At the robot's front corner a small brush turns at 150 rpm and sweeps dirt from the skirting into the roller's path. You design its hub.

Heights are from the floor. The vertical drive shaft ends in a square, 4.1 mm across, from 11.6 down to 8 mm, with a round shoulder above it. In the square's end is a 1.75 mm hole for a 2.2 mm thread-forming screw. The gearbox's nose ends at 12 mm, and the robot's underside is at 10 with a 24 mm hole round the shaft. Bought nylon tufts, just under 2 mm thick, stand out 58 mm and need about 4 mm of root. They must press on the floor and sweep past the robot's flank, 73 mm from the shaft. A jam puts 0.28 N m on the shaft. The owner replaces the brush. 300,000 a year.

To reach past 73 mm with 58 mm tufts, the roots have to start well out. Three arms, 4.8 mm thick, carry them at 24 mm radius, so the tips sweep at roughly 81 mm. The arms' axis is 6.5 mm above the floor and their tops at 8.9 clear the robot's underside.

The tufts dip by 12 degrees. Unbent, their tips would lie 58 x sin 12 = 12 mm below their roots, about 6 under the floor, so they press on it.

The hub is moulded in ABS with the parting line along the arms. The 2 mm tuft holes slant across that line, so they are drilled afterwards, 4 mm deep, and the tufts glued in.

A neck reaches up to the shaft's shoulder, with a socket 4.25 mm square. The square takes the torque, so the screw only holds the hub up. Its head lies in a recess below, off the floor.

CAD program (build123d, mm):

```python
"""Side brush hub."""

import math
from build123d import *

DRAFT = 0.6
SMALL_CLEAR = 2.5
SIDE_NOSE = 12
SIDE_HUB_Z = 6.5
SIDE_ARM = 24
TUFT_DIP = 12
SIDE_SQUARE = 4.1


def rect(x0, x1, y0, y1, r=0):
    with BuildSketch() as outline:
        with Locations(((x0 + x1) / 2, (y0 + y1) / 2)):
            RectangleRounded(abs(x1 - x0), abs(y1 - y0), r) if r else Rectangle(abs(x1 - x0), abs(y1 - y0))
    return outline.sketch


def centred(width, height, r=0, at=(0, 0)):
    return rect(at[0] - width / 2, at[0] + width / 2, at[1] - height / 2, at[1] + height / 2, r)


def disc(d, *centres):
    with BuildSketch() as outline:
        with Locations(*(centres or [(0, 0)])):
            Circle(d / 2)
    return outline.sketch


def prism(outline, z0, z1, lean=None, on=Plane.XY):
    """The outline extruded from z0 to z1. It narrows on the way by lean, or by the usual draft if it is deeper than 3."""
    lean = DRAFT * (abs(z1 - z0) > 3.001) if lean is None else lean
    way, solids = on.z_dir * math.copysign(1, z1 - z0), []
    for face in (f for sketch in (outline if isinstance(outline, list) else [outline]) for f in sketch.faces()):
        solid = Solid.extrude(face.moved(on.offset(z0).location), on.z_dir * (z1 - z0))
        if lean:
            sides = [f for f in solid.faces() if abs(f.normal_at().dot(way)) < 0.5]
            solid = solid.draft(sides, Plane(origin=on.offset(z0).origin, z_dir=way), lean)
        solids.append(solid)
    return solids


def pad(outline, z0, z1, lean=None, on=Plane.XY):
    add(prism(outline, z0, z1, lean, on))


def pocket(outline, z0, z1, lean=None, on=Plane.XY):
    add(prism(outline, z0, z1, lean, on), mode=Mode.SUBTRACT)


def tuft_place(angle):
    """Where a tuft leaves its arm; z runs along the tuft."""
    return Location((0, 0, SIDE_HUB_Z), (0, 0, angle)) * Location((SIDE_ARM, 0, -0.2), (0, 90 + TUFT_DIP, 0))


drilled = True

with BuildPart() as hub:
    pad(disc(20), SIDE_HUB_Z, SIDE_HUB_Z + 2.5, 20)
    pad(disc(20), SIDE_HUB_Z, SIDE_HUB_Z - 3, 20)
    pad(disc(8.4), SIDE_HUB_Z + 2.5, SIDE_NOSE - 0.4)
    for angle in range(0, 360, 120):
        pad(disc(4.8), 7, SIDE_ARM, 0, Plane(Location((0, 0, SIDE_HUB_Z), (0, 0, angle)) * Plane.YZ.location))
    pocket(disc(15), SIDE_HUB_Z - 3, SIDE_HUB_Z - 0.5)
    pocket(centred(SIDE_SQUARE + 0.15, SIDE_SQUARE + 0.15), SIDE_NOSE - 0.4, SIDE_HUB_Z + 1)  # the square carries the torque, the screw none
    pocket(disc(SMALL_CLEAR), SIDE_HUB_Z - 0.5, SIDE_HUB_Z + 1)
    if drilled:  # for the tufts
        for angle in range(0, 360, 120):
            pocket(disc(2), 1, -4, 0, Plane(tuft_place(angle)))

result = hub.part
```
